If a positioner's tilt drive overruns, its cradle must come to rest on a rubber buffer. This part hangs under the cradle and makes the contact.

- Datum: the tilt axis, with distances taken forward and down.
- The buffer's top is level, 168 mm ahead and 264 mm below. Its flat part is 54 mm long parallel to the axis and 24 mm wide.
- The underside of the cradle's steel plate is flat. It lies 33 mm above the axis when level.
- Contact comes at 51° of forward tilt and must be square on the rubber.
- Force at contact: (800 + 402) N m / 0.168 m = 7.2 kN.
- The cradle is welded and painted as one piece.
- One per positioner, 500 a year.

Square contact sets the direction: at 51° the dog must stand upright on the buffer. The rubber's push then runs straight along it. As the rubber gives, the dog's end also moves 264 / 168 = 1.6 mm back for each millimetre down, and friction bends the bar. Even if friction alone held the cradle, it would be 1202 N m / 0.264 m = 4.6 kN, which bends the bar with 4600 × 109 / (60 × 25² / 6) = 80 MPa. S235 of this thickness yields at 225 MPa, so a plain bar is enough.

I saw it from 60 x 25 mm S235 flat bar. That section covers the flat of the rubber, which takes 7200 / (54 × 24) = 5.6 MPa. Less steel would do for strength, but would dig into the rubber.

The lower end is cut square. The upper end is cut at 51° so that it lies flat against the cradle's plate, with a footprint of 60 x 40 mm. Measured along the middle, the dog is 109 mm long, which brings the square end to the buffer at exactly that tilt. Two saw cuts make the part.

The model, in OpenSCAD:

```openscad
// Stop dog. z = 0 on the end that meets the buffer.

$fn = 96;

PLATE_T = 20;
TILT_Y = 102;
TILT_Z = 692;
TILT_RANGE = [-5, 50];  // level for loading, 45 for a downhand fillet
TABLE_RISE = 88;
BED_BEAM = [200, 300, 6, 14, 640];
BED_TOP = BED_BEAM[1] + PLATE_T;
UPRIGHT_X = 292;
CROSS_BEAM = [80, 80, 5, 10, 2 * UPRIGHT_X];
CROSS_BEAM_END = [-UPRIGHT_X, -50, BED_TOP + CROSS_BEAM[1] / 2];
CRADLE_TOP = -35;
TILT_BUFFER_TAPS = [UPRIGHT_X - 112, -16, CROSS_BEAM[1] / 2];  // from CROSS_BEAM_END
TILT_BUFFER_H = 28;
TILT_STOP = TILT_RANGE[1] + 1;
DOG_W = 60;
DOG_T = 25;
BUFFER_TOP = CROSS_BEAM_END + TILT_BUFFER_TAPS + [0, 0, TILT_BUFFER_H] - [0, TILT_Y, TILT_Z];  // from the tilt axis
DOG_SLOPE = tan(TILT_STOP);
DOG_L = (TABLE_RISE + CRADLE_TOP - PLATE_T) / cos(TILT_STOP) + BUFFER_TOP[1] * DOG_SLOPE - BUFFER_TOP[2];

half = DOG_T / 2;

rotate([90, 0, 90])
    linear_extrude(height = DOG_W, center = true)
        polygon([
            [-half, 0],
            [half, 0],
            [half, DOG_L + half * DOG_SLOPE],
            [-half, DOG_L - half * DOG_SLOPE]
        ]);
```
